Lower chassis plate of a restaurant delivery robot, 600 a year. Datum midway between the drive wheels; x right, y back, mm.
- Castor guides: 30 barrels at (±140,±190), three M4 on a 42 circle, one outward. One may be struck back with 500 N.
- Suspension rods at (±140,±48), M6 from below; they set the wheels' toe.
- Tyres 165 x 45 at x ±183, and motor clamps (x 126–154, y ±26) with their cables inboard, pass through its level.
- A 136 wide battery hangs through it from y −55.5, and leaves rearward.
- M4: webs (±80; ±40,±120,±196), cradle (±80; −15,100,218), pan (0,−190), (±184,±100), (±84,243), bumper guides (±42,±62; −217).
- M4 pairs for cover brackets, 16 apart: (±142,239), (±109,222) along x; (±188,±130) along y.
- From below: M4 (±25,±85; −230).
- M8 floor sensors (±176,−228); leads (±24,−211).
- Room: 412 x 516, corners R48. Mop water.

Nearly everything here is a hole in one flat level, so I use a single 4 mm steel plate, laser-cut, tapped and powder-coated with the threads masked. Four millimetres gives an M4 thread more than five turns, so brackets, guides and pan screw on from one side without nuts.

The rod holes are 6.2 mm for M6 screws, a close fit, because their places set the wheels' toe. They are masked like the threads: 0.1 mm of powder all round would close them to 6.0 mm. The castor barrels get 30.4 mm holes.

The battery slot is 140 mm wide, 2 mm clear on each side, and open to the back. The wheel bays start at x 156 and reach y ±87, which leaves 4.5 mm around the tyre. A smaller bay goes in to x 102 for the clamp and the motor's cable. Between it and the battery slot 32 mm of plate remains. That is the outline's narrowest neck, and the webs' feet are screwed along it and stiffen it.

The part in CadQuery (millimetres):

```python
"""Base plate. The battery lies in the slot that opens to the back, against its end.

x and y run from midway between the drive wheels, z from the floor: the plate lies at z 70 to 74.
"""

import math
import cadquery as cq

SIDES = (-1, 1)
CLEAR = {3: 3.4, 4: 4.5, 5: 5.5, 6: 6.6, 8: 9, 10: 10.5}  # clearance holes, by thread
PANEL_X = 202
SIDE_SCREW_Y = 130  # middle of the cover brackets at the sides
PAN_SCREWS = [(0, -190), *((s * x, y) for s in SIDES for x, y in ((184, -100), (184, 100), (84, 243)))]
FRONT_FOOT_SCREWS = [(s * x, -230) for s in SIDES for x in (25, 85)]
GUIDE_X = 52
GUIDE_Y = -247
GUIDE_SCREW = (10, 30)
COVER_X = 142
COVER_Y = 253
COVER_FOOT = (8, 14)
BASE_Z, BASE_T = 70, 4
PLATE_X, PLATE_REAR, PLATE_R = 202, 251, 45
BASE_FRONT = -247
WEB_FOOT_X = 70
WEB_SCREW_X = 80
WEB_FOOT_SCREWS = [(WEB_SCREW_X, s * y) for s in SIDES for y in (40, 120, 196)]
FLOOR_SENSORS = [(s * 176, -228) for s in SIDES]
FLOOR_SENSOR_M = 8
SLIDE_X = 140
ROD_Y = 48
ROD_HOLE = 6.2
CASTOR_Y = 190
CASTORS = [(sx * SLIDE_X, sy * CASTOR_Y) for sy in SIDES for sx in SIDES]  # front ones first
BARREL_D = 30
BARREL_PCD = 42
BARREL_SCREWS = 3
WHEEL_BAY, SHAFT_BAY, BAY_R = (156, 87), (102, 30), 8  # cut-outs in the base plate: from this x, to this y
SENSOR_WAYS, SENSOR_WAY_D = [(s * 24, -211) for s in SIDES], 12
BATTERY = (136, 288, 95)
PAD_GAP = 3.5
RETAINER_X = 109
RETAINER_Y = 236
BATTERY_FRONT = RETAINER_Y - PAD_GAP - BATTERY[1]
CRADLE_SCREWS = [(s * WEB_SCREW_X, y) for s in SIDES for y in (-15, 100, 218)]


def sin(degrees):
    return math.sin(math.radians(degrees))


def cos(degrees):
    return math.cos(math.radians(degrees))


def mirrored(half):
    """A closed outline from its right half."""
    return [*half, *((-x, y) for x, y in reversed(half))]


def both_sides(places):
    return [(s * x, y) for s in SIDES for x, y in places]


def heel_at(x, y, turn=0):
    return cq.Location((x, y, 0), (0, 0, 1), turn)


def cover_feet(heels):
    return [(heel * cq.Location((s * COVER_FOOT[0], -COVER_FOOT[1], 0))).toTuple()[0][:2] for heel in heels for s in SIDES]


REAR_HEELS = [heel_at(s * COVER_X, COVER_Y) for s in SIDES]
RETAINER_HEELS = [heel_at(s * RETAINER_X, RETAINER_Y) for s in SIDES]
SIDE_HEELS = [heel_at(sx * PANEL_X, sy * SIDE_SCREW_Y, -90 * sx) for sx in SIDES for sy in SIDES]
LOWER_HEELS = REAR_HEELS + SIDE_HEELS + RETAINER_HEELS
RODS = both_sides([(SLIDE_X, s * ROD_Y) for s in SIDES])
BARREL_HOLES = [(BARREL_PCD / 2 * cos(turn), BARREL_PCD / 2 * sin(turn)) for turn in range(0, 360, 360 // BARREL_SCREWS)]
BARREL_FEET = [(x + math.copysign(1, x) * dx, y + math.copysign(1, x) * dy) for x, y in CASTORS for dx, dy in BARREL_HOLES]
GUIDE_SCREWS = both_sides([(GUIDE_X + s * GUIDE_SCREW[0], GUIDE_Y + GUIDE_SCREW[1]) for s in SIDES])

(bay_x, bay_y), (shaft_x, shaft_y) = WHEEL_BAY, SHAFT_BAY
half = [(PLATE_X, BASE_FRONT), (PLATE_X, -bay_y), (bay_x, -bay_y), (bay_x, -shaft_y), (shaft_x, -shaft_y), (shaft_x, shaft_y), (bay_x, shaft_y), (bay_x, bay_y),
        (PLATE_X, bay_y), (PLATE_X, PLATE_REAR), (WEB_FOOT_X, PLATE_REAR), (WEB_FOOT_X, BATTERY_FRONT)]
radii = [PLATE_R, 3, BAY_R, 3, BAY_R, BAY_R, 3, BAY_R, 3, PLATE_R, 3, 5]
clear = ((CASTORS, BARREL_D + 0.4), (RODS, ROD_HOLE), (FRONT_FOOT_SCREWS, CLEAR[4]), (SENSOR_WAYS, SENSOR_WAY_D), (FLOOR_SENSORS, FLOOR_SENSOR_M + 0.4))
tapped = ((both_sides(WEB_FOOT_SCREWS) + CRADLE_SCREWS + cover_feet(LOWER_HEELS) + BARREL_FEET + PAN_SCREWS + GUIDE_SCREWS, 4),)

outline = mirrored(half)
plate = cq.Workplane("XY", origin=(0, 0, BASE_Z)).polyline(outline).close().extrude(BASE_T)
for (x, y), radius in zip(outline, radii + radii[::-1]):
    corner = cq.selectors.NearestToPointSelector((x, y, BASE_Z + BASE_T / 2))
    plate = plate.edges("|Z").edges(corner).fillet(radius)
for places, d in clear + tapped:
    plate = plate.faces(">Z").workplane(origin=(0, 0, 0)).pushPoints(places).hole(d)

result = plate
```
